- **Job:** hold the KF25 end of a backing hose against the outlet in a vacuum pump's flat side wall. It must go on and come off with the hose attached.
- **Datum:** the outlet's axis, and the wall face.
- **Hose end, when seated:** a 40 mm flange whose rim ends 6.9 mm from the wall. From there its back rises at 15° to a 28 mm neck.
- **Wall:** four M6 tapped holes, 21.5 mm to either side of the axis and 15 mm above and below it.
- **Load:** the M6 bolts are tightened to 1 N m. That gives 1 / (0.2 × 0.006) = 830 N each, 3.3 kN in all, which should reach the flange and not the wall.
- **Room, bolt heads included:** 31 mm to either side of the axis, 32 mm above, 24 mm below, and 30 mm out from the wall.
- **Surroundings:** laboratory air, 5 to 40 °C. The pump is baked at 100 °C with the clamp on.
- **Quantity:** 1,000 a year.

A closed ring can't pass over a 40 mm flange with its hose attached, so the clamp is a fork. Its 28.5 mm slot slides over the 28 mm neck, and the bolts then keep it there.

A 15° conical seat matches the flange's back and bears on it out to the rim. This brings the support close to the bolts and shortens the bending lever.

The slot leaves only 8.75 mm of the 4.5 mm plate above the neck to join the two arms, and the seat thins its inner edge to 3 mm. I therefore chose 7075-T6 for its strength, and at 100 °C it keeps about nine tenths of its yield strength; bending at full bolt load is still to be tested, both cold and at 100 °C. A 3.5 mm leg along each side stiffens the arms. The legs stop 0.9 mm short of the wall, so the bolts press on the flange alone. They stand 51 mm apart, which clears the flange by 5.5 mm on each side.

Plate and legs form one constant channel section, so 46 mm lengths are sawn from an extrusion. Only the slot, seat and four 6.6 mm holes need milling. The clamp is then tumbled and anodised.

CAD program (build123d, mm):

```python
"""Outlet clamp. Its cone bears on the flange's back out to the rim, close to the bolts, which take 1 N m.

The origin is on the outlet's axis, in the plate's outer face, 11.4 mm from the wall. Z points away from the wall and Y up.
"""

from math import radians, tan
from build123d import *

CLEAR = {3: 3.4, 4: 4.5, 5: 5.5, 6: 6.6}
OUTLET_BOLTS = (43, 30)
CLAMP_W = 58
CLAMP_H = 46
CLAMP_LEG = 10.5
CLAMP_T = 3.5
CLAMP_R = 1.5
KF_R = 20
KF_TAPER = 15
KF_NECK_R = 14
CLAW_R = 14.25
CLAW_T = 4.5
KF_RISE = (KF_R - KF_NECK_R) * tan(radians(KF_TAPER))


def corners(face, w, h):
    return [face * Pos(x * w / 2, y * h / 2) for x, y in ((1, 1), (-1, 1), (-1, -1), (1, -1))]


CUT = Mode.SUBTRACT


def revolved(*points, mode=Mode.ADD):
    with BuildSketch(Plane.XZ) as profile:
        Polygon(*points, align=None)
    revolve(profile.sketch, Axis.Z, mode=mode)


def holes(mouths, d, depth, above=0):
    with Locations(*[mouth * Pos(0, 0, (above - depth) / 2) for mouth in mouths]):
        Cylinder(d / 2, depth + above, mode=CUT)


def clamp_section():
    with BuildSketch() as channel:
        Rectangle(CLAMP_W, CLAMP_LEG, align=(Align.CENTER, Align.MAX))
        fillet(channel.vertices().group_by(Axis.Y)[-1], CLAMP_R)
        with Locations((0, -CLAW_T)):
            Rectangle(CLAMP_W - 2 * CLAMP_T, CLAMP_LEG, align=(Align.CENTER, Align.MAX), mode=CUT)
    return channel.sketch


channel = Plane.XZ * clamp_section()
with BuildPart() as body:
    extrude(channel, CLAMP_H / 2, both=True)
    with BuildSketch():
        SlotCenterPoint((0, -CLAMP_H / 2), (0, 0), 2 * CLAW_R)  # open downward
    extrude(amount=-CLAW_T, mode=CUT)
    revolved((KF_NECK_R, -CLAW_T), (KF_R, -CLAW_T), (KF_NECK_R, KF_RISE - CLAW_T), mode=CUT)
    holes(corners(Pos(), *OUTLET_BOLTS), CLEAR[6], CLAW_T)

result = body.part
```
